A filter sits in a plastic tray that the user lifts out of a robot vacuum's dust bin. Dusty air could pass the filter in one place: between the tray's front wall and the bin's front wall, straight into the outlet above. Close that gap. The tray's other three sides are sealed already.

The tray's front is 100 wide and 14.5 high, and its vertical corners are rounded to 2. The bin's wall lies parallel to it, 1.4 mm away, and the outlet begins level with the tray's top edge. Behind the tray stands a rib of the bin, which leaves it 0.4 mm of play to the rear. The outlet is 92 wide; at each side of it the lid's gasket, 4 wide, lies on the tray's rim and reaches across the gap to the bin's wall. The pressure difference is at most 1,200 Pa. The tray slides straight down into place and must come out again by hand, without tools, every week or so. It gets dusty and may be rinsed. 50,000 a year.

The gap is small and varies with two mouldings, so I fill it with soft closed sealing foam rather than a moulded lip. A plain strip, die cut from 2.5 mm sheet and stuck to the tray, is enough.

The foam pushes the tray back against the rib, so the gap to fill is 1.8 mm, not 1.4. A strip 2 mm thick would be squeezed there by just 10%, and 0.2 mm of scatter in the mouldings would open a leak. So the strip is 2.5 mm thick, which squeezes it by 28%, and still by 20% if that scatter widens the gap to 2 mm. At 28% such foam presses with roughly 5 kPa, four times the air's pressure. On 96 x 5 mm that makes about 2.4 N, so the tray still slides in and out by hand.

The strip is 96 long, which is exactly the flat part of the front between the rounded corners. On the curves it would lift off. Its ends reach 2 mm under the lid's gasket, which covers the corners. It is 5 mm high and sits flush with the tray's top edge, so little dust can settle above it on the clean side. It comes out with the tray and can be wiped.

The model, in FreeCAD:

```python
"""Tray seal."""

import FreeCAD as App
import Part
from FreeCAD import Vector

TRAY = (-50, 50, -123.3, -77.3)
TRAY_SEAL_THICK = 2.5                           # squeezed by 28% in the gap of 1.8, with the tray back against its rib
SEAL_WIDTH = 4

TRAY_SEAL = TRAY[1] - TRAY[0] - 4, SEAL_WIDTH + 1

result = Part.makeBox(*TRAY_SEAL, TRAY_SEAL_THICK, Vector(-TRAY_SEAL[0] / 2, -TRAY_SEAL[1] / 2, 0))
Part.show(result)
```
